The fixed magnet body of a spring-closed holding brake, 6,000 a year. Its coil draws an armature back against six springs. Pole face z = 0; z runs rearward.

- Armature: steel ring 36 to 102 mm across, 3.8 thick, 0.2 in front of the poles. The open springs push with 331 N.
- Coil in its trough: 50.3 to 81.7 mm across, 13.1 long; two leads leave at 90°.
- Springs: six, 7 mm across, on a 92 mm circle from 0°, 10.2 long with the brake closed.
- On the same circle: M4 screws from the front at 30°, 150° and 270°, and from the rear at 45° and every quarter turn.
- The housing centres it in a 102 mm bore, 2 deep, with its seat at z = 17.5.
- A dust seal 15 × 21 × 3 runs on the 15 mm shaft near the front.
- An encoder nose, 25 mm across, reaches 3 mm in from the rear.

The body is the magnet's iron path, so it is mild steel, turned from a slug, milled and zinc-plated.

The coil groove is 50 to 82 mm across and 13.5 mm deep, which leaves a floor of 4 mm. To lift 331 N the poles need about 0.73 mWb. The floor passes it at the groove's inner edge through π × 50 × 4 = 628 mm², at 1.2 T, so it does not saturate. A 7 mm slot lets the leads out.

Spring pockets are 7.5 mm wide and 10 mm deep, so the 0.2 mm gap makes up the springs' 10.2 mm. They sit in the outer pole between the tapped holes.

Only the rear 6 mm of the rim is a fit, at 101.97 mm; the rest is 0.3 mm smaller in radius and enters the housing freely. The seal presses into a 21 mm seat against a web with an 18 mm bore, and behind that the bore opens to 28 mm for the encoder's nose.

CAD program (build123d, mm):

```python
"""Brake body."""

import math
from build123d import *

LEAD_IN = 0.5
CHAMFER = 0.3
PILOT_PLAY = 0.03
BRAKE_D = 102
BRAKE_BORE = 28
BRAKE_L = 17.5
BRAKE_PILOT_L, BRAKE_RELIEF = 6, 0.3
SEAL_D = 21
SEAL_WEB_FROM, SEAL_SEAT, SEAL_WEB_TO, SEAL_WEB_BORE = 1, 4.3, 6.5, 18  # behind the pole faces
GROOVE_ID, GROOVE_OD, GROOVE_DEPTH, BRAKE_SLOT_W = 50, 82, 13.5, 7
BRAKE_PCD = 92  # springs, spacers and screws
SPRINGS, SPRING_POCKET_D, SPRING_POCKET_DEPTH = 6, 7.5, 10
SPACER_ANGLE = 30
PLATE_SCREW = 4
BRAKE_SCREW = 4
UP = (Align.CENTER, Align.CENTER, Align.MIN)


def polar(radius, degrees):
    return radius * math.cos(math.radians(degrees)), radius * math.sin(math.radians(degrees))


def circle_of(pcd, count, start=0):
    return [polar(pcd / 2, start + 360 * k / count) for k in range(count)]


SPRING_XY = circle_of(BRAKE_PCD, SPRINGS)
SPACER_XY = circle_of(BRAKE_PCD, 3, SPACER_ANGLE)
BRAKE_SCREW_XY = circle_of(BRAKE_PCD, 4, 45)


def section(*points):
    """Half section to be revolved about z; a corner is (radius, z), or (radius, z, fillet)."""
    with BuildSketch(Plane.XZ) as half:
        Polygon(*[point[:2] for point in points], align=None)
        for r, z, radius in (point for point in points if len(point) == 3):
            fillet(half.vertices().sort_by_distance((r, z))[0], radius)
    return half.sketch


def plain_ring(outside, bore, height):
    with BuildPart() as ring:
        with BuildSketch():
            Circle(outside / 2)
            Circle(bore / 2, mode=Mode.SUBTRACT)
        extrude(amount=height)
    return ring.part


SEAL_BORE = [(BRAKE_BORE / 2, 0), (BRAKE_BORE / 2, SEAL_WEB_FROM), (SEAL_D / 2 + CHAMFER, SEAL_WEB_FROM), (SEAL_D / 2, SEAL_WEB_FROM + 2 * CHAMFER), (SEAL_D / 2, SEAL_SEAT), (SEAL_WEB_BORE / 2, SEAL_SEAT)]
BACK_BORE = [(BRAKE_BORE / 2, BRAKE_L), (BRAKE_BORE / 2, SEAL_WEB_TO), (SEAL_WEB_BORE / 2, SEAL_WEB_TO)]

pilot, step = (BRAKE_D - PILOT_PLAY) / 2, BRAKE_L - BRAKE_PILOT_L
rim = pilot - BRAKE_RELIEF
with BuildPart() as body:
    revolve(section(*SEAL_BORE[::-1], (rim - LEAD_IN, 0), (rim, LEAD_IN), (rim, step - BRAKE_RELIEF), (pilot, step), (pilot, BRAKE_L - LEAD_IN), (pilot - LEAD_IN, BRAKE_L), *BACK_BORE), Axis.Z)
    add(plain_ring(GROOVE_OD, GROOVE_ID, GROOVE_DEPTH), mode=Mode.SUBTRACT)
    with Locations((0, (GROOVE_OD + BRAKE_D) / 4)):
        Box(BRAKE_SLOT_W, GROOVE_OD - GROOVE_ID, GROOVE_DEPTH, align=UP, mode=Mode.SUBTRACT)  # way out for the coil's leads
    with Locations(SPRING_XY):
        Cylinder(SPRING_POCKET_D / 2, SPRING_POCKET_DEPTH, align=UP, mode=Mode.SUBTRACT)
    with Locations(SPACER_XY):
        Hole(PLATE_SCREW / 2)
    with Locations(BRAKE_SCREW_XY):
        Hole(BRAKE_SCREW / 2)

result = body.part
```
